Design the shell of a toy quadcopter's folding rear right arm, open below for a 1.1 mm cover. The origin is on the rotor axis at the underside; x points outwards, z up. The fold axis is vertical at (-68.6, 7.2): a 6.2 mm socket above z 9.4, and below a 7.7 mm spigot from z 3.45 to 4.95. A sprung ridge, reaching to 4.45 mm from that axis, must hold the arm open and folded, 120 degrees apart. Seen from above, the arm folds anticlockwise, and the ridge lies at -151 degrees from x while the arm is open. Stops on the body meet the root's sides at both ends of travel.

A 7 mm motor, 16.5 to 17 mm long, lies along x at z 5.2 with its front at x -8.6; it needs air, and its plug of 2.8 x 1.2 mm leaves through the fold axis. A 15.4 mm gear turns below the rotor's upper bush, 3 x 2 mm with a 4 x 0.4 mm flange on top, based at z 8.4. Lift of 0.45 N pushes that bush up. The cover's screws are 1.4 mm: one at (-50.3, 0), 4 mm long from its seat at z 4.7, and two at (-10.2, ±5.9), 6 mm long from z 0.6. These two pass through 3.6 mm lugs of the cover, which reach out through the shell's walls and end at z 3.3. A clip-on guard grips the tip. 200,000 a year.

Mass at the end of an arm costs flight time, so this is a thin ABS moulding: an 11 x 11 mm beam with 1 mm walls and an 18.6 mm pod, which leaves about 0.45 mm round the gear.

The root is 10 mm across and 5.8 mm high between socket and spigot. Above the spigot its walls and roof are thicker, because it bears on the stops there. The journal is moulded on, 6 mm across and 3.5 mm long, with a 3.6 mm passage for the plug. Two notches, 0.55 mm deep, each lie 2.5 degrees past the end of travel, so the ridge keeps pressing the arm on its stop. Round the spigot the root's wall is 1 mm, so each notch leaves about 0.45 mm there; the notch is a V, and the wall is back to 1 mm within 0.55 mm on either side.

Lift tries to push the upper bush out, and only its fit resists. The seat is therefore 2.95 mm for a 3 mm bush, held to plus or minus 0.035 mm.

Ribs cradle the motor under six vent slots. The guard gets a round seat 5.2 mm high with a catch window at the tip, which needs the mould's one slide.

The model, in CadQuery:

```python
"""Rear right arm."""

import math
import cadquery as cq

WALL, COVER_WALL = 1.0, 1.1
DRAFT = 1.0                      # degrees, on every face along a mould's pull
LEAN = math.tan(math.radians(DRAFT))
PLAY = 0.1                       # between mouldings that are fast to each other
RUN = 0.2                        # between mouldings that move
LEAD_IN = 0.3
FAR = 80                         # a cutter of this size reaches past any piece


class SMALL_SCREW:               # thread-forming, cross head
    length = 4
    pilot = 1.1
    boss = 3.2


class POD_SCREW(SMALL_SCREW):
    length = 6


class REAR:
    rotor = (80, 81.5)           # x, y of the left rotor, arm open
    heading = 29                 # of the left arm, from +x
    pivot = (23.5, 42)
    fold = -120                  # degrees about +z, left arm
    root_r = 5.0
    ramp = (-39.6, -45.4)        # along the arm: where the underside rises to the root
    crease = (-42, 25)           # where the top falls to the root, and the crease's slant
    screw = -50.3


ARM_W, ARM_H, ARM_EDGE, CRANK_X = 11.0, 11.0, 1.4, -59.0
ROOT_Z, ROOT_FALL = (3.5, 9.3), 4.0
JOURNAL_D = 6.0
JOURNAL_H = 3.5
PASSAGE_D = 3.6
SPIGOT_H, ROOT_CHANNEL_WS, ROOT_ROOF = 1.5, (4.4, 7.0), 1.7                          # the channel for the leads: in the root, in the beam
DETENT_DEPTH = 0.55
DETENT_LEAD = 2.5
POD_D, POD_H, POD_EDGE, POD_WELL_D, POD_RING = 18.6, 12.3, 2.4, 5.2, (9.6, 8.2, 0.25)
POD_SLOT, POD_SLOT_R, POD_SLOTS = (2.2, 1.0), 5.2, 3
BAND_R, BAND_SHIFT, BAND_H, BAND_WINDOW = 8.4, 2.3, 5.2, (4.6, 1.4, 4.0, 1.0)        # the guard's seat; window: width, z, z, depth
GUARD_RIB_D, GUARD_RIB_ANGLE, GUARD_RIB_Z = 2.4, 38, 9.4
VENT_XS, VENT_Y, VENT = (-12.7, -17.2, -21.7), 1.9, (3.4, 1.5)
LUG, LUG_D, LUG_Z, LUG_RIB_D, LUG_RIB_Z = (-10.2, 5.9), 3.6, (0.6, 3.3), 3.0, 9.0
ARM_SEAT_Z = 4.7
REBATE_R = 7.0
MOTOR_D = 7.0
MOTOR_L = 16.5
MOTOR_X = -8.6
MOTOR_Z = 5.2
CRADLE_XS, CRADLE_T = (-10.0, -24.3), 1.0
MOTOR_END_PLAY = 0.6             # between the can and its rear stop: 716 cans are up to 17 long
MOTOR_STOP_X = MOTOR_X - MOTOR_L - MOTOR_END_PLAY
CROWN_HUB_Z = (3.6, 8.4)
BUSH_TIGHT = 0.05
BUSH_D = 3.0
BUSH_H = 2.0
BUSH_FLANGE = (4.0, 0.4)
BUSH_BOSS_D = (5.0, 7.4)
BUSH_ZS = (COVER_WALL + PLAY, CROWN_HUB_Z[1])
BUSH_SEAT_ZS = [z + BUSH_H - BUSH_FLANGE[1] for z in BUSH_ZS]


def polar(radius, angle, about=(0, 0)):
    return about[0] + radius * math.cos(math.radians(angle)), about[1] + radius * math.sin(math.radians(angle))


def rectangle(x0, x1, y0, y1, radius=0):
    (x0, x1), (y0, y1) = sorted((x0, x1)), sorted((y0, y1))
    return [(x0, y0, radius), (x1, y0, radius), (x1, y1, radius), (x0, y1, radius)]


def corner_ways(corners):
    """Each corner (x, y, radius) of an anticlockwise outline, with the directions into and out of it."""
    spots = [cq.Vector(c[0], c[1], 0) for c in corners]
    return [(p, c[2] if len(c) > 2 else 0, (p - spots[k - 1]).normalized(), (spots[(k + 1) % len(spots)] - p).normalized())
            for k, (p, c) in enumerate(zip(spots, corners))]


def inset(corners, by):
    """The outline moved inwards; its round corners keep their centres while they can."""
    moved = []
    for p, radius, a, b in corner_ways(corners):
        q = p + cq.Vector(-a.y - b.y, a.x + b.x, 0) * (by / (1 + a.dot(b)))
        moved.append((q.x, q.y, radius and max(radius - math.copysign(1, a.cross(b).z) * by, 0.2)))
    return moved


def outline(corners, z=0):
    """The closed wire of an outline at height z."""
    turns, edges = [], []
    for p, radius, a, b in corner_ways(corners):
        p, half = p + cq.Vector(0, 0, z), a.getAngle(b) / 2
        leg = radius * math.tan(half)
        turns.append((p - a * leg, p + (b - a).normalized() * (radius / math.cos(half) - radius) if radius else None, p + b * leg))
    for (start, middle, end), (following, _, _) in zip(turns, turns[1:] + turns[:1]):
        if middle is not None:
            edges.append(cq.Edge.makeThreePointArc(start, middle, end))
        if (following - end).Length > 1e-5:
            edges.append(cq.Edge.makeLine(end, following))
    return cq.Wire.assembleEdges(edges)


def tapered(corners, z0, z1, lean=LEAN, at=None):
    """A drafted body that narrows from z0 to z1 and has the given outline at height `at` (z0, if left out)."""
    way, at = math.copysign(lean, z1 - z0), z0 if at is None else at
    return cq.Workplane(obj=cq.Solid.makeLoft([outline(inset(corners, way * (z - at)), z) for z in sorted((z0, z1))], True))


def along(profile):
    """A front profile (x, z), drawn out along y."""
    return cq.Workplane("XZ").polyline([c[:2] for c in profile]).close().extrude(FAR, both=True)


def revolved(section, spot=(0, 0)):
    """A section (radius, z), turned about the upright axis through the spot."""
    body = cq.Workplane(obj=outline(section)).toPending().revolve(360, (0, 0, 0), (0, 1, 0))
    return body.rotate((0, 0, 0), (1, 0, 0), 90).translate((*spot, 0))


def brick(x0, x1, y0, y1, z0, z1):
    return cq.Workplane().box(x1 - x0, y1 - y0, z1 - z0, centered=False).translate((x0, y0, z0))


def rod(spot, d, z0, z1, plane="XY"):
    return cq.Workplane(plane).workplane(offset=min(z0, z1)).center(*spot).circle(d / 2).extrude(abs(z1 - z0))


def post(spot, d, root, tip, lean=LEAN):
    """A drafted boss or core pin, d across at its tip."""
    height = abs(tip - root)
    return cq.Workplane(obj=cq.Solid.makeCone(d / 2 + lean * height, d / 2, height, cq.Vector(*spot, root), cq.Vector(0, 0, tip - root)))


def bore(spot, d, mouth, floor, lead=LEAD_IN, lean=0.0):
    """A hole with a lead-in at its mouth."""
    way, taper = math.copysign(1, floor - mouth), lean * abs(floor - mouth) / 2
    section = [(0, mouth - way), (d / 2 + lead, mouth - way), (d / 2 + lead, mouth), (d / 2 + taper, mouth + way * lead), (d / 2 - taper, floor), (0, floor)]
    return revolved(section, spot)


def pilot(spot, screw, mouth, floor):
    """The drafted hole in which a screw forms its thread."""
    return bore(spot, screw.pilot, mouth, floor, 0.2, 0.6 * LEAN)


def turned(point, angle, about=(0, 0)):
    x, y = point[0] - about[0], point[1] - about[1]
    return (*polar(math.hypot(x, y), math.degrees(math.atan2(y, x)) + angle, about), *point[2:])


def shifted(corners, dx, dy):
    return [(c[0] + dx, c[1] + dy, *c[2:]) for c in corners]


def pivot_in_arm(arm):
    return turned((arm.pivot[0] - arm.rotor[0], arm.pivot[1] - arm.rotor[1]), -arm.heading)


def root_tangents(arm):
    """The angles at which the two sides of the left arm run into its round root."""
    cx, cy = pivot_in_arm(arm)
    ways = [(CRANK_X - cx, edge * ARM_W / 2 - cy, edge) for edge in (1, -1)]
    return [math.degrees(math.atan2(dy, dx) + edge * math.acos(arm.root_r / math.hypot(dx, dy))) % 360 for dx, dy, edge in ways]


def flipped(corners, side):
    return corners if side > 0 else [(c[0], -c[1], *c[2:]) for c in reversed(corners)]


def arm_plan(arm, side):
    first, last = root_tangents(arm)
    step = (last - first) / 4
    root = [(*polar(arm.root_r / math.cos(math.radians(step)), first + k * step, pivot_in_arm(arm)), arm.root_r) for k in (1, 3)]
    return flipped([(0, -ARM_W / 2), (0, ARM_W / 2), (CRANK_X, ARM_W / 2, 2), *root, (CRANK_X, -ARM_W / 2, 2)], side)


def under_arm(arm, lift=0.0):
    """All that lies below the arm's stepped underside."""
    return along(inset([(-FAR, -FAR), (FAR, -FAR), (FAR, 0), (arm.ramp[0], 0), (arm.ramp[1], ROOT_Z[0]), (-FAR, ROOT_Z[0])], -lift))


def over_root(arm, side, depth):
    """All that lies above the root, behind the slanted crease."""
    rise = (ARM_H - ROOT_Z[1]) / ROOT_FALL
    fall = along([(-FAR, ROOT_Z[1] - depth), (-ROOT_FALL, ROOT_Z[1] - depth), (ROOT_FALL, ARM_H - depth + rise * ROOT_FALL), (-FAR, ARM_H + rise * ROOT_FALL)])
    return fall.rotate((0, 0, 0), (0, 0, 1), side * arm.crease[1]).translate((arm.crease[0], 0, 0))


def arm_form(arm, side, depth=0.0):
    """The arm as one solid: beam, root and rotor pod. With a depth: the room inside it."""
    floor = -1.0 if depth else 0.0
    beam = tapered(inset(arm_plan(arm, side), depth), floor, ARM_H - depth, at=ROOT_Z[0])
    beam = beam.faces(">Z").edges().filter(lambda e: e.Center().x < -1).fillet(ARM_EDGE - 0.9 * depth)
    r = POD_D / 2 - depth
    pod = revolved([(0, floor), (r - LEAN * floor, floor), (r - LEAN * POD_H, POD_H - depth, POD_EDGE - depth), (0, POD_H - depth)])
    return beam.cut(over_root(arm, side, depth)).union(pod)


def dome_post(spot, d, z0, z1):
    return revolved([(0, z0), (d / 2, z0), (d / 2 - LEAN * (z1 - z0), z1, 0.3 * d), (0, z1)], spot)


def motor_room():
    """The cradles locate the motor's can; a rubber pad on the cover presses it into those of the shell."""
    return rod((0, MOTOR_Z), MOTOR_D, MOTOR_STOP_X, MOTOR_X, "YZ")


LUGS = [(LUG[0], edge * LUG[1]) for edge in (1, -1)]


def lug_notch(spot):
    return tapered(rectangle(spot[0] - LUG_D / 2 - PLAY, spot[0] + LUG_D / 2 + PLAY, math.copysign(ARM_W / 2 - 2, spot[1]), math.copysign(ARM_W, spot[1])), -1, LUG_Z[1], at=LUG_Z[1])


def root_lining(arm, side):
    """Thicker walls and roof from the ramp to the root, which bears on the stops."""
    cx, cy = pivot_in_arm(arm)
    root, (narrow, wide) = (cx, side * cy), (w / 2 for w in ROOT_CHANNEL_WS)
    way = math.degrees(math.atan2(-root[1], CRANK_X - cx))
    cranked = [turned(c, way, root) for c in shifted(rectangle(0, math.dist(root, (CRANK_X, 0)) + 1, -narrow, narrow), *root)]
    channel = (
        post(root, 2 * (arm.root_r - WALL), 0, ROOT_Z[0] + SPIGOT_H + RUN, 0.6 * LEAN)
        .union(post(root, 2 * narrow + RUN, 0, ARM_H + 1))
        .union(tapered(cranked, 0, ARM_H + 1))
        .union(tapered(rectangle(CRANK_X - 0.6, 0, -wide, wide), 0, ARM_H + 1))
        .cut(over_root(arm, side, ROOT_ROOF))
    )
    over_cover = under_arm(arm, COVER_WALL + PLAY).intersect(brick(CRANK_X, 0, -FAR, FAR, -1, FAR))
    return brick(-FAR, arm.ramp[0], -FAR, FAR, 0, ARM_H).cut(channel).cut(under_arm(arm)).cut(over_cover)


def guard_window():
    width, z0, z1, depth = BAND_WINDOW
    return brick(BAND_SHIFT + BAND_R - depth - 0.3, FAR, -width / 2, width / 2, z0, z1)


arm = REAR
side = -1

cx, cy = pivot_in_arm(arm)
root = (cx, side * cy)

fittings = post((0, 0), BUSH_BOSS_D[1], POD_H, BUSH_ZS[1] + PLAY)
fittings = fittings.union(post((arm.screw, 0), SMALL_SCREW.boss, ARM_H, ARM_SEAT_Z + WALL))
for x in CRADLE_XS:
    fittings = fittings.union(tapered(rectangle(x - CRADLE_T / 2, x + CRADLE_T / 2, -ARM_W, ARM_W), ARM_H, MOTOR_Z + 0.6, at=MOTOR_Z))
fittings = fittings.cut(motor_room()).union(root_lining(arm, side)).intersect(arm_form(arm, side, WALL / 2))

shell = arm_form(arm, side)
# the seat of the optional guard, with a rebate that bears on the cover
shell = shell.union(post((BAND_SHIFT, 0), 2 * BAND_R, 0, BAND_H))
for way in (1, -1):
    shell = shell.union(dome_post(polar(POD_D / 2 - 0.2, way * GUARD_RIB_ANGLE), GUARD_RIB_D, 0, GUARD_RIB_Z))
shell = (
    shell.cut(under_arm(arm))
    .cut(arm_form(arm, side, WALL))
    .cut(guard_window())
    .cut(rod((BAND_SHIFT, 0), 2 * REBATE_R, -1, COVER_WALL))
    .union(fittings)
)

# ribs that take the screws of the cover's lugs
for p in LUGS:
    shell = (
        shell.cut(lug_notch(p))
        .union(dome_post(p, LUG_RIB_D, LUG_Z[1], LUG_RIB_Z))
        .cut(pilot(p, POD_SCREW, LUG_Z[1], LUG_Z[0] + POD_SCREW.length + 0.6))
    )

# hollow journal, and a notch for each end of the fold
journal = post(root, JOURNAL_D, ROOT_Z[1] - 0.5, ROOT_Z[1] + JOURNAL_H).faces(">Z").edges().chamfer(LEAD_IN)
shell = shell.union(journal).cut(post(root, PASSAGE_D, ROOT_Z[0], ROOT_Z[1] + JOURNAL_H + 1, 0.6 * LEAN))
past = math.copysign(DETENT_LEAD, arm.fold)
for fold in (-past, arm.fold + past):
    notch = [turned((root[0] + arm.root_r + dx, root[1] + dy), side * (180 - arm.heading - fold), root) for dx, dy in ((-DETENT_DEPTH, 0), (1, -1 - DETENT_DEPTH), (1, 1 + DETENT_DEPTH))]
    shell = shell.cut(tapered(notch, ROOT_Z[1] + 1, ROOT_Z[0] - 1, LEAN / 2, at=ROOT_Z[0]))

# upper bush seat, hub well, ring groove, vents, screw holes
shell = shell.cut(bore((0, 0), BUSH_D - BUSH_TIGHT, BUSH_SEAT_ZS[1], BUSH_ZS[1], 0.15))
shell = shell.cut(rod((0, 0), POD_WELL_D, BUSH_SEAT_ZS[1], FAR))
ring = (
    cq.Workplane("XY", origin=(0, 0, POD_H))
    .circle(POD_RING[0] / 2)
    .circle(POD_RING[1] / 2)
    .extrude(-POD_RING[2])
)
slots = (
    cq.Workplane("XY", origin=(0, 0, POD_H))
    .polarArray(POD_SLOT_R, 180, 360, POD_SLOTS)
    .slot2D(*POD_SLOT)
    .extrude(-WALL - PLAY)
)
vents = (
    cq.Workplane("XY", origin=(0, 0, ARM_H + 1))
    .pushPoints([(x, edge * VENT_Y) for x in VENT_XS for edge in (1, -1)])
    .rect(*VENT)
    .extrude(-WALL - 1.2)
    .edges("|Z")
    .fillet(0.6)
)
shell = shell.cut(ring).cut(slots).cut(vents)
shell = shell.cut(pilot((arm.screw, 0), SMALL_SCREW, ARM_SEAT_Z + WALL, ARM_H))
shell = shell.cut(rod((arm.screw, 0), 2.0, ROOT_Z[1] - 0.3, FAR))

result = shell
```
